The handle stem of a golf trolley folds at a hinge, and this part is the stem's foot there; 1,200 are needed a year. From the hinge's axis: two 12 mm pins enter from the sides in bushes of 14 mm outside diameter, ending 9 mm from the middle, and friction washers bear on faces 41 mm apart; the oval stem tube, 28 x 34 mm, is bonded in from 52 mm up; a 12 mm taper bolt locks into 16 x 9 mm hardened bushes whose inner ends lie 13.6 mm from the axis, one 70 degrees forward of the stem and one 124 degrees further round. The lock takes 98 N m, a 4 mm cable runs from the left pin up the stem, the yoke leaves a radius of 24.6 mm round the hinge, and when folded its face passes 12 mm behind the axis, as far as 36 mm up the stem.

The job joins a cross barrel to an upright sleeve with a cable room between them, so it is gravity die cast in A356 with pocket and bore cored.

At the lock, 98 N m on a 19.3 mm radius makes 5.1 kN. The steel bush spreads it over 16 x 9 mm, a mean of 35 MPa and more at its outer edge, which is why the casting is heat treated to T6.

The barrel is 48 mm across, just inside the yoke's room. The sleeve grips the tube over 35 mm with walls of about 3.7 mm, and two M4 screws in its rear face key the bonded tube. Behind the tube's foot the rear face must not yet curve in to the waist: a shoulder with its upper corner 54 mm above the axis and softer radii of 30 and 20 mm would leave a wall of only 1.3 mm there, too thin to cast soundly. So that corner lies at 48 mm, and both the shoulder's corners are rounded by 9 mm. The wall is 3.7 mm there too, and the shoulder still clears the yoke: it starts to leave the waist 37 mm up the stem, and the yoke's face ends at 36 mm.

Behind the hinge the shank is cut back to a waist 12 mm from the axis, so it can lie against the yoke when folded. A 12 mm hole drops from the cored room into the 18 mm gap between the pins, where the cable turns upwards.

The model, in FreeCAD:

```python
"""Stem socket."""

import math
import FreeCAD as App
import Part
from FreeCAD import Vector

SIDES = (1, -1)  # right, left
LEAD = 0.6  # lead-in of bores
SEAT_GAP, SEAT_LEAD = 0.25, 1  # round a tube that is bonded in its casting
BARREL_R = 24
BARREL_W = 41
HINGE_D = 12
CRADLE_LEAN = 34
LOCK_BUSH, LOCK_BUSH_FLOOR = (16, 9), 13.6
STEM_LEAN, STEM_FOLD = 36, 124
LOWER_STEM = (28, 34)
LOWER_R = 11
LOWER_ENDS = (52, 167)
SLEEVE, SLEEVE_TOP, WAIST = (36, 42), 87, 12
STEM_SCREWS = (62, 78)
STEM_SCREW = (4, 5)


def tan(a):
    return math.tan(math.radians(a))


def oblong(w, h, r=0, x=0, y=0):
    return [(x + a * w / 2, y + b * h / 2, r) for a, b in ((-1, -1), (1, -1), (1, 1), (-1, 1))]


def outline(corners, inset, z):
    """A closed line at height z through counterclockwise corners (x, y, radius), moved in by inset."""
    points, n = [Vector(x, y, z) for x, y, r in corners], len(corners)
    ways = [(points[(i + 1) % n] - points[i]).normalize() for i in range(n)]
    arcs = []
    for i, (x, y, r) in enumerate(corners):
        a, b = ways[i - 1], ways[i]
        bend = math.atan2(a.cross(b).z, a.dot(b))
        slope = math.tan(bend / 2)
        p = points[i] + Vector(-a.y - b.y, a.x + b.x, 0) * (inset / (1 + a.dot(b)))
        back = r * abs(slope) - inset * slope
        middle = p + (b - a).normalize() * (back * math.tan(abs(bend) / 4))
        arcs.append((p - a * back, middle, p + b * back))
    edges = []
    for i, (start, middle, end) in enumerate(arcs):
        edges.append(Part.Arc(start, middle, end).toShape())
        edges.append(Part.LineSegment(end, arcs[(i + 1) % n][0]).toShape())
    return Part.Wire(edges)


def slab(corners, z0, z1, draft=0, inset=0, edge=0):
    """An outline drawn from z0 to z1. It narrows by draft degrees, and its far edge is rounded."""
    near = outline(corners, inset, z0)
    if draft:
        far = outline(corners, inset + abs(z1 - z0) * tan(draft), z1)
        solid = Part.makeLoft([near, far], True, True)
    else:
        solid = Part.Face(near).extrude(Vector(0, 0, z1 - z0))
    if edge:
        solid = solid.makeFillet(edge, [e for e in solid.Edges if abs(e.CenterOfMass.z - z1) < 1e-4])
    return solid


def bored(a, b, d, core=0, beyond=0):
    """A hole from a to b with the drill's point after it. A thread d is cut in a hole of size core, which runs on by beyond."""
    depth = (b - a).Length
    end = [(core / 2, depth), (core / 2, depth + beyond), (0, depth + beyond + 0.3 * core)] if core else [(0, depth + 0.3 * d)]
    room = turned([(0, 0), (d / 2, 0), (d / 2, depth), *end])
    return room.transformed(App.Placement(a, App.Rotation(Vector(0, 0, 1), b - a)).toMatrix())


def through_seat(a, b, d):
    """A bore from face a to face b that is reamed in one pass and has a lead-in at both ends."""
    return [
        Part.makeCylinder(d / 2, (b - a).Length, a, b - a),
        Part.makeCone(d / 2 + LEAD, d / 2 - LEAD, 2 * LEAD, a, b - a),
        Part.makeCone(d / 2 + LEAD, d / 2 - LEAD, 2 * LEAD, b, a - b),
    ]


def tube_pocket(tube, corner, floor, mouth):
    """The seat of a bonded tube, with its lead-in."""
    rim = mouth - math.copysign(SEAT_LEAD, mouth - floor)
    return [slab(oblong(*tube, corner), floor, mouth, inset=-SEAT_GAP), slab(oblong(*tube, corner), rim, mouth, -45, -SEAT_GAP)]


def turned(profile):
    """Corners (r, z) turned about z."""
    points = [Vector(r, 0, z) for r, z in profile]
    return Part.Face(Part.makePolygon(points + points[:1])).revolve(Vector(0, 0, 0), Vector(0, 0, 1), 360)


PITCH = {3: 0.5, 4: 0.7, 5: 0.8, 6: 1, 8: 1.25, 16: 1.5}


def barrel(r, w):
    points = [Vector(x, 0, z) for x, z in ((-w / 2, 0), (-w / 2, r - 0.7), (0, r), (w / 2, r - 0.7), (w / 2, 0))]
    solid = Part.Face(Part.makePolygon(points + points[:1])).revolve(Vector(0, 0, 0), Vector(1, 0, 0), 360)
    rims = [e for e in solid.Edges if isinstance(e.Curve, Part.Circle) and abs(abs(e.CenterOfMass.x) - w / 2) < 1e-4]
    return solid.makeFillet(1.5, rims)


def stem_socket_casting():
    d = SLEEVE[1] / 2
    side_view = [(d, -4, 9), (d, SLEEVE_TOP + 20, 9), (-d, SLEEVE_TOP + 20, 9), (-d, 48, 9), (-WAIST, 42, 9), (-WAIST, -4, 9)]  # the shoulder keeps the full wall behind the tube's foot
    upright = App.Placement(Vector(0, 0, 0), App.Rotation(Vector(1, 1, 1), 120))  # x to y, y to z, z to x
    right, left = [slab(side_view, 0, s * SLEEVE[0] / 2, 1.5, edge=8).transformed(upright.toMatrix()) for s in SIDES]
    shank = right.fuse(left).cut(Part.makeBox(60, 80, 60, Vector(-30, -40, SLEEVE_TOP)))
    return shank.fuse(barrel(BARREL_R, BARREL_W)).removeSplitter()


BOLT_SEATS = [App.Rotation(Vector(1, 0, 0), -STEM_LEAN - CRADLE_LEAN - fold) for fold in (0, STEM_FOLD)]  # open and folded


def stem_socket_holes():
    w, rear = BARREL_W / 2, SLEEVE[1] / 2
    locks = [bored(*[at.multVec(Vector(0, 0, r)) for r in (BARREL_R + 2, LOCK_BUSH_FLOOR)], LOCK_BUSH[0] - 0.03) for at in BOLT_SEATS]
    loom = bored(Vector(0, 0, BARREL_R), Vector(0, 0, 4), 12)
    d = STEM_SCREW[0]
    screws = [bored(Vector(0, -rear, z), Vector(0, 6 - rear, z), d, d - PITCH[d], 2 * PITCH[d]) for z in STEM_SCREWS]
    return [*locks, loom, *through_seat(Vector(-w, 0, 0), Vector(w, 0, 0), HINGE_D + 2), *screws]


def stem_socket_core():
    return slab(oblong(22.6, 21, 7, 0, 3), LOWER_ENDS[0] + 2, BARREL_R, 1)


socket = stem_socket_casting()
socket = socket.cut(tube_pocket(LOWER_STEM, LOWER_R, LOWER_ENDS[0], SLEEVE_TOP))
for room in [stem_socket_core(), *stem_socket_holes()]:
    socket = socket.cut(room)

result = socket.removeSplitter()
Part.show(result)
```
